In the neck of a robot a dry friction clutch lets the head yield to a hand. Disc springs press a stack of linings together; this plate lies between the springs and the outer lining, and must turn with the hub.

- Hub: 13.96 mm seat with two flats, 12 mm apart.
- Lining on one side: 28 mm outside, 14.2 mm bore.
- Disc spring on the other: 28 mm outside, its rim pressing with 610 N.
- Torque: the clutch slips at 4 N m, half of it through this plate.
- The plate must slide along the hub as the linings wear.
- Dry indoor air, no oil, and no rust or loose coating on the lining.
- 150 pieces a year.

The friction face decides the material. Stainless steel stays clean without plating or oil, either of which would change the clutch's torque.

The plate is a laser-cut disc of 28 mm, so it backs the whole lining and carries the spring's rim. Its hole copies the hub's section, a circle with two flats, and is 0.2 mm wider across the flats. The plate is thus keyed without a separate key, and still slides as the linings wear.

It passes 2 N m to the hub at the ends of the flats, about 7.2 mm apart, so each corner bears some 280 N. A thickness of 2 mm gives those corners enough edge.

After cutting it is only deburred, since a burr would score the lining or hold the plate off it.

The model, in build123d:

```python
"""Pitch pressure plate."""

from collections import namedtuple
from build123d import *

UP = (Align.CENTER, Align.CENTER, Align.MIN)
Clutch = namedtuple("Clutch", "seat outside flats lead driven disc_t disc_set nut_flats nut_t")
PITCH_CLUTCH = Clutch(14, 28, 12, 1, 3, 0.8, 1.36, 21, 7)  # discs of 1.8 free height: 2 x 0.3 x 610 N x 10.9 mm = 4 N m
PRESSURE_PLATE_T = 2
RING_PLAY = 0.2
clutch = PITCH_CLUTCH

with BuildPart() as plate:
    Cylinder(clutch.outside / 2, PRESSURE_PLATE_T, align=UP)
    with BuildSketch():
        Circle((clutch.seat + RING_PLAY) / 2)
        Rectangle(clutch.outside, clutch.flats + RING_PLAY, mode=Mode.INTERSECT)
    extrude(amount=PRESSURE_PLATE_T, mode=Mode.SUBTRACT)

result = plate.part
```
